Background: the thumb of a motion capture glove turns on a block 33 × 21 mm. A sensor board lies in the block's end, and this part shuts that end and keeps the board seated.

Datum: x into the block from its end face, y across its width from the middle, z from its front face, negative inward; mm.

- Recess in the end face: 31.2 × 19.2, centred at z −10.5, for a flush fit.
- Back of the sensor board at x 2.2; a foam dot 1.6 thick on it must be squeezed by 0.4.
- A round bearing boss, 17.6 across, stands at y −4, z −10 and must be cleared.
- Inside the side walls there is free room from y ±10.5 to ±14.2, z −6.3 to −1.5, down to x 10.4. The boss reaches into it at negative y, and is cut back there to a radius of 8.5.
- Each side wall has a hole for a 1.6 × 4 screw at x 8, z −3.9, its head seated at y ±15.
- Load: the dot's push and handling only. 150 a year.

The lid has to lie flush and still press the dot. The board's back is 2.2 mm down and the squeezed dot takes 1.2 mm, so the plate is 1.0 mm thick. At 30.6 × 18.6 mm it has 0.3 mm of play all round, enough for a sintered edge left as it comes.

A 1 mm plate can't hold a screw or sink a head. Two lugs therefore reach down inside the side walls, each 4.2 mm wide and 3.4 mm thick, with a 1.25 mm pilot on the line of the side holes. A screw's 4 mm shank starts at y 15 and the lug at 14.2, so the screw reaches 3.2 mm into nylon. Its point takes 1.3 mm of that, and the 1.9 mm of full thread left only has to keep the screw in, since the dot pushes across the screws and their shanks hold the lid. The lug near the bearing boss is hollowed to a radius of 8.8 mm, which leaves 0.3 mm to the boss where that is cut back.

Sintered PA12 gives plate and lugs in one piece without tooling, and it takes thread-forming screws directly.

CAD program (FreeCAD, mm):

```python
"""Outrigger lid."""

import FreeCAD as App
import Part
from FreeCAD import Vector

PLAY = 0.3
ENCODER_Z = 7.2
ENCODER_T = 0.8
DOT_T = 1.6
DOT_SQUEEZE = 0.4
BLOCK_Z = ENCODER_Z + ENCODER_T
ROOF_Z = BLOCK_Z + DOT_T - DOT_SQUEEZE
DECK_Z = -5.3
ROLL_RISE = 1
SCREW_PILOT_D = 1.25
BLOCK_W = 33
BLOCK_DEPTH = 21
BLOCK_H = 16.5
BLOCK_WALL = 1.4
ROLL_AT = Vector(BLOCK_H + DECK_Z, -4, -10)
ROLL_BOSS_R = 8.8
WELL_Y = (1.2, 14.2)
LID_T, LID_SCREW_X, LID_SCREW_Z, LID_SCREW_SINK, LID_LUG, LID_LUG_R = ROLL_AT.x - ROOF_Z - ROLL_RISE, 8, -3.9, 1.5, 3.4, 2.1

LID_SCREWS = [Vector(LID_SCREW_X, side * (BLOCK_W / 2 - LID_SCREW_SINK), LID_SCREW_Z) for side in (1, -1)]


def block_room(inset, thickness):
    width, depth = BLOCK_W - 2 * inset, BLOCK_DEPTH - 2 * inset
    box = Part.makeBox(thickness, width, depth, Vector(0, -width / 2, -BLOCK_DEPTH / 2 - depth / 2))
    corners = [e for e in box.Edges if e.BoundBox.XLength > thickness / 2]
    return box.makeFillet(1, corners)


def lid_lug(side):
    """One of the two lugs that spring in between the block's sides and take its screws."""
    y = side * WELL_Y[1]
    root = LID_T / 2
    low, high = LID_SCREW_Z - LID_LUG_R, LID_SCREW_Z + LID_LUG_R
    start, end = Vector(LID_SCREW_X, y, high), Vector(LID_SCREW_X, y, low)
    tip = Part.Arc(start, Vector(LID_SCREW_X + LID_LUG_R, y, LID_SCREW_Z), end).toShape()
    sides = Part.makePolygon([end, Vector(root, y, low), Vector(root, y, high), start])
    profile = Part.Face(Part.Wire([tip] + sides.Edges))
    lug = profile.extrude(Vector(0, -side * LID_LUG, 0))
    # on the bearing boss's axis
    boss = Part.makeCylinder(ROLL_BOSS_R, 2 * BLOCK_H, ROLL_AT - Vector(BLOCK_H, 0, 0), Vector(1, 0, 0))
    return lug.cut(boss)


part = block_room(BLOCK_WALL - 0.5 + PLAY, LID_T)
part = part.multiFuse([lid_lug(side) for side in (1, -1)]).removeSplitter()
pilot_h = 2 * LID_LUG + 2
for screw in LID_SCREWS:
    part = part.cut(Part.makeCylinder(SCREW_PILOT_D / 2, pilot_h, screw - Vector(0, pilot_h / 2, 0), Vector(0, 1, 0)))

result = part
Part.show(result)
```
